A small front wheel of a garden robot turns in a moulded fork, and this axle holds it there. The fork's cheeks are 33 mm apart inside and 40 mm outside, with 8.2 mm holes. The wheel brings two sintered bronze bushes of 8.04 mm bore, which span 32 mm between the cheeks. When the wheel hits a kerb, 160 N pushes it straight back. It works in wet grass, grit and fertiliser, and a service shop must be able to take it out without a press. Yearly need: 16,000.

A plain pin with a head at one end and a spring clip at the other comes out by hand once the clip is off. In stainless 304 it doesn't rust into the bushes, and cold heading makes it in one blow, with the clip's groove rolled in afterwards, so nothing is turned.

The shank is 7.94 mm, which leaves 0.1 mm to run in the bushes. Even if all 160 N acted in the middle between the cheeks, the bending stress would be about 30 MPa, so the bore sets the diameter, not strength. The head is 12 mm across and 3 mm thick, enough to cover the 8.2 mm hole.

Head and clip stand 41.4 mm apart, so the fork has 1.4 mm of play and is never squeezed onto the wheel. Beyond the 7 mm groove, 1.9 mm of full shank backs the clip, and a 0.5 mm chamfer ends the pin.

CAD program (FreeCAD, mm):

```python
"""Castor axle."""

import math
import FreeCAD as App
import Part
from FreeCAD import Vector

STEM_D = 8
CLIP_D = 7
CLIP_GROOVE = 1
FORK_GAP = 33
FORK_T = 3.5
AXLE_HALF = FORK_GAP / 2 + FORK_T + 0.7

AXLE_PIN_D, AXLE_HEAD_D, AXLE_HEAD_H, AXLE_END = STEM_D - 0.06, 12, 3, AXLE_HALF + 3.4

r, foot, past = AXLE_PIN_D / 2, -AXLE_HALF - AXLE_HEAD_H, AXLE_HALF + CLIP_GROOVE
head_r, rounding = AXLE_HEAD_D / 2, 0.5
bend = rounding * (1 - math.sqrt(0.5))

bottom = Part.LineSegment(Vector(0, 0, foot), Vector(head_r - rounding, 0, foot)).toShape()
corner = Part.Arc(
    Vector(head_r - rounding, 0, foot),
    Vector(head_r - bend, 0, foot + bend),
    Vector(head_r, 0, foot + rounding),
).toShape()
side = Part.makePolygon([Vector(x, 0, z) for x, z in [
    (head_r, foot + rounding), (head_r, -AXLE_HALF), (r, -AXLE_HALF), (r, AXLE_HALF),
    (CLIP_D / 2, AXLE_HALF), (CLIP_D / 2, past), (r, past),
    (r, AXLE_END - 0.5), (r - 0.5, AXLE_END), (0, AXLE_END), (0, foot),
]])

profile = Part.Face(Part.Wire([bottom, corner] + side.Edges))
axle = profile.revolve(Vector(0, 0, 0), Vector(0, 0, 1), 360)

result = axle
Part.show(result)
```
